- In a microscope stage, a carriage slides 38 mm front to back on a guide. This part hangs under the carriage, holds it down and takes the drive from a pinion.
- Datum: the guide's top face, front edge and centreline.
- Guide: anodised aluminium, greased, 16 mm wide, 43.4 mm long. Its way is 4.1 mm deep and widens downwards with 60° flanks, 5 mm apart at the top once the gib is set.
- Pinion: axis 14 mm back and 5.52 mm down, not adjustable; 12 teeth, module 0.3, 20°, shift +0.4.
- Carriage at its forward stop: rear end 18 mm back; M1.6 screws 14.5 mm back, 9.5 and 33.5 mm forward, reaching 2.9 mm down. An arm beneath it begins 38.4 mm forward.
- Loads: 167 N along the teeth (0.3 N m over 1.8 mm); 30 N down, 44.6 mm forward and 32 mm outside the guide.
- 1,500 a year, without hand-fitting.

Guiding, holding down and driving all happen in the same narrow way, so I make the dovetail and the rack one piece. Brass runs well on greased anodised aluminium. The dovetail is milled and the teeth are cut straight across, where the cutter runs out freely.

The flanks end 2.8 mm down. Below them a straight 1.1 mm holds the 0.675 mm deep teeth, so the teeth do not cut into the sliding faces. The total height of 3.9 mm clears the way's floor by 0.2 mm. Tooth gaps are 0.05 mm wide of nominal, because the pinion cannot be adjusted.

The length is 55 mm, from just behind the arm to the carriage's rear end. That leaves 18 mm in the guide at the forward stop. Only the rear screw is then inside the guide, and it holds against both tilts: forward takes 30 x 44.6/14.5 = 92 N, sideways 30 x 32/8 = 120 N. One pull serves both, so it sees the larger, 120 N. The forward figure grows as the screw moves forward, so its hole sits close to the rear end.

Each end leaves the guide and comes back, so the last 1.5 mm narrows by 0.15 mm a side.

The model, in CadQuery:

```python
"""Y rack; z = 0 is the guide's top face, x = 0 its centreline, y = 0 the rack's middle, and +y points back.

At the forward stop y = 0 lies 9.5 mm in front of the guide's front edge. RACK_Y and PINION_Y count
from a line 17.6 mm in front of that edge, with the carriage 32 mm behind its forward stop.
"""

from math import pi, radians, tan
import cadquery as cq

M1_6 = 1.6
FLANK, EASE = 60, (1.5, 0.15)  # the ends of each tongue are eased
SLOPE = 1 / tan(radians(FLANK))
GUIDE_W = 16
Y_MOUTH = 5
RACK_Y, RACK_L, RACK_T, RACK_FLANK_H = 40.1, 55, 3.9, 2.8
RACK_HOLES = [(0, y) for y in (-24, 0, 24)]
Y_RANGE = (-32, 6)
MODULE, PRESSURE_ANGLE, BACKLASH = 0.3, 20, 0.05
VERNIER_DIVISIONS = 10
VERNIER_STEP = 0.9
PINION_Y = RACK_Y + (sum(Y_RANGE) + VERNIER_DIVISIONS * VERNIER_STEP) / 2


def flank(mouth, depth):
    """Half the width of a dovetail at this depth."""
    return mouth / 2 + depth * SLOPE


def tongue_outline(start, end, half):
    run, drop = EASE
    side = [(half - drop, start), (half, start + run), (half, end - run), (half - drop, end)]
    return side + [(-x, y) for x, y in reversed(side)]


def tongue(ends, mouth, flank_h, height):
    """A dovetail along y that widens down from z = 0 and runs straight on after its flanks."""
    wide = tongue_outline(*ends, flank(mouth, flank_h))
    flanks = (
        cq.Workplane("XY")
        .polyline(tongue_outline(*ends, mouth / 2))
        .close()
        .workplane(offset=-flank_h)
        .polyline(wide)
        .close()
        .loft(ruled=True)
    )
    straight = (
        cq.Workplane("XY", origin=(0, 0, -flank_h))
        .polyline(wide)
        .close()
        .extrude(flank_h - height)
    )
    return flanks.union(straight)


def rack_gap():
    """Corners of the gap between two rack teeth; v runs from the tips to the root."""
    slope = tan(radians(PRESSURE_ANGLE))
    half = pi * MODULE / 4 + BACKLASH / 2
    side = [(half + MODULE * slope, 0), (half - 1.25 * MODULE * slope, 2.25 * MODULE)]
    return side + [(-u, v) for u, v in reversed(side)]


# Rack and dovetail in one
pitch = pi * MODULE
gap = cq.Wire.makePolygon([cq.Vector(u, v, 0) for u, v in rack_gap()], close=True)
gaps = (
    cq.Workplane("YZ", origin=(0, (PINION_Y - RACK_Y) % pitch, -RACK_T))
    .rarray(pitch, 1, 2 * int(RACK_L / 2 / pitch) + 3, 1)
    .eachpoint(lambda loc: gap.moved(loc), True)
    .extrude(GUIDE_W, both=True)
)
rack = (
    tongue((-RACK_L / 2, RACK_L / 2), Y_MOUTH, RACK_FLANK_H, RACK_T)
    .cut(gaps)
    .copyWorkplane(cq.Workplane("XY"))
    .pushPoints(RACK_HOLES)
    .hole(M1_6)
)

result = rack
```
